- When a winch's hook is hauled home, it pushes the rope guide backward. This part passes that push to the end housing behind.
- Datum: the corner between the back face of the base plate's front lip and the plate's top face.
- Housing: upright flank 19 mm behind the lip's back face, flat up to 58 mm.
- Rope guide: its back face lies 3 mm in front of the datum. Its top rail is solid from 58 mm up, and its back is flat to 62 mm, where a bend begins.
- Lip: 3 mm thick, 28 mm high here, with a 3 mm inside bend radius.
- Push: about 2.6 kN on each side of the winch.
- Wet and salty surroundings.
- One on each side: 40,000 a year.

The push should go straight from the guide into the housing, in compression, and not bend the lip. A 4 mm S355 plate on edge does that. It is stamped, welded to the base and painted with it.

The back edge runs up to 62 mm and lies along the housing's flat flank as far as 58 mm. At the top a nose reaches forward over the lip to the guide's back face and overlaps its top rail by 4 mm. The nose is 8 mm deep. Even if it took a whole side's push, that is 2,600 / (4 × 8) = 81 MPa on average over its section. Its corners are rounded by 2 mm, so only 2 mm of the overlap lies flat on the rail. If the rail alone took the push there, that would be 2,600 / (4 × 2) = 325 MPa, not far below the 355 MPa at which S355 yields. Lower down, the front edge follows the lip to its full 28 mm. Between the two, a spine 12 mm wide remains.

The front lower corner is cut off by 4 mm to clear the bend, and the heel is cut away by 5 × 7 mm to leave room for a weld beside the housing.

The model, in CadQuery:

```python
"""Strut."""

import cadquery as cq

BODY_R = 48
SHEET, BEND_R = 3, 3
EAR_H = 31
GUSSET_T = 4
STRUT_H = 62
STRUT_NOSE = 8
STRUT_SPINE = 12
FAIR_Y = 70


def brace_outline(*corners):
    """x runs back from the lip and y up from the base; the corner between them clears the bend."""
    start = (0, BEND_R + 1)
    return (
        cq.Sketch()
        .polygon([start, (BEND_R + 1, 0), *corners, start])
        .vertices()
        .fillet(2)
        .reset()
    )


def strut_outline():
    """Its back bears on a housing and its nose on the fairlead's top rail; the heel is cut away for the weld."""
    back, ear, chin = FAIR_Y - SHEET - BODY_R, EAR_H - SHEET, STRUT_H - STRUT_NOSE
    throat = back - STRUT_SPINE
    return brace_outline(
        (back - 5, 0),
        (back, 7),
        (back, STRUT_H),
        (-SHEET, STRUT_H),
        (-SHEET, chin),
        (throat, chin - 4),
        (throat, ear + 4),
        (0, ear),
    )


strut = cq.Workplane("XY").placeSketch(strut_outline()).extrude(GUSSET_T)

result = strut
```
